This part hangs a gear motor under the deck of a rail-guided printer and lets its belt be tensioned. Measure from the gearbox's axis and front face.

- Gearbox: 60 mm square flange, pilot 50 x 3, four M5 threads on a 49.5 mm square. With its motor it weighs 1.8 kg and reaches 144 mm back.
- The pulley starts 12.5 mm in front of the face. The belt runs at 30 mm and pulls sideways with up to 360 N.
- Deck: underside 52 mm above the axis, 8 mm thick. Two slots for M5 screws, 44 mm apart and 5 mm in front of the face, allow 4 mm of shift each way along the belt. The screws are M5 x 20 on 2 mm washers.
- A sheet floor lies 44 mm below the axis.
- 300 a year, indoors.

The deck's slots already do the tensioning, so the mount can be one flat plate screwed to the deck by its top edge. That avoids a bend or a weld between gearbox and deck.

It is 10 mm aluminium plate, laser-cut to 76 x 90 mm. The thickness gives the M5 edge threads 2.5 mm of wall each side and still leaves 2.5 mm to the pulley. The lower edge stays 6 mm above the floor.

The belt's 360 N acts 52 mm below the deck: 18.7 N m. The plate rocks on one end of its top edge, and the farther screw takes about 290 N. The gear motor's 18 N, some 70 mm behind the face, also pry the plate over its front top edge, only 5 mm from the screws: 18 x 80 / 5 is about 290 N, or 145 N a screw. Together that is some 435 N, little for an M5 with 10 mm of thread engaged.

A laser edge is too rough to centre a gearbox, so the 50 mm pilot seat is bored, with a small lead-in. The four flange holes and edge threads are drilled in a jig. The plate stays bare.

The model, in CadQuery:

```python
"""Travel mount."""

import cadquery as cq

PITCH = {3: 0.5, 4: 0.7, 5: 0.8, 6: 1, 8: 1.25}  # ISO metric coarse
CLEAR = {3: 3.4, 4: 4.5, 5: 5.5, 6: 6.6, 8: 9}  # ISO 273 medium
FLANGE60 = (60, 49.5, 50)  # 60 mm servo flange: bolt circle 70
DECK_Z = 200
DECK_T = 8
UNDER_DECK = DECK_Z - DECK_T
TRAVEL_AT = cq.Vector(57.2, 60, 140)  # face of the travel gearbox in the printer, z up; only its height is used here
MOUNT_W, MOUNT_T, MOUNT_SCREWS = 76, 10, 44


def tapped(d, depth):
    """Blind threads, with the tap drill's run and point below them."""
    core, drilled = d - PITCH[d], depth + 3 * PITCH[d]
    return (
        cq.Workplane("XY")
        .polyline([
            (0, 0),
            (d / 2, 0),
            (d / 2, -depth),
            (core / 2, -depth),
            (core / 2, -drilled),
            (0, -drilled - 0.3 * core),
        ])
        .close()
        .revolve(360, (0, 0, 0), (0, 1, 0))
    )


def gearbox_seat(body):
    """Pilot bore and screw holes for a 60 mm flange that bears on z = 0."""
    return (
        body.faces("<Z")
        .workplane(origin=(0, 0, 0))
        .cskHole(FLANGE60[2], FLANGE60[2] + 1, 90)
        .rarray(FLANGE60[1], FLANGE60[1], 2, 2)
        .hole(CLEAR[5])
    )


top = UNDER_DECK - TRAVEL_AT.z
a = -MOUNT_W / 2

plate = (
    cq.Workplane("XY")
    .box(MOUNT_W, top - a, MOUNT_T, centered=False)
    .translate((a, a, 0))
    .edges("|Z and <Y")
    .fillet(6)
)
result = gearbox_seat(plate)
for x in (-MOUNT_SCREWS / 2, MOUNT_SCREWS / 2):
    result = result.cut(tapped(5, 13).translate((x, top, MOUNT_T / 2)))
```
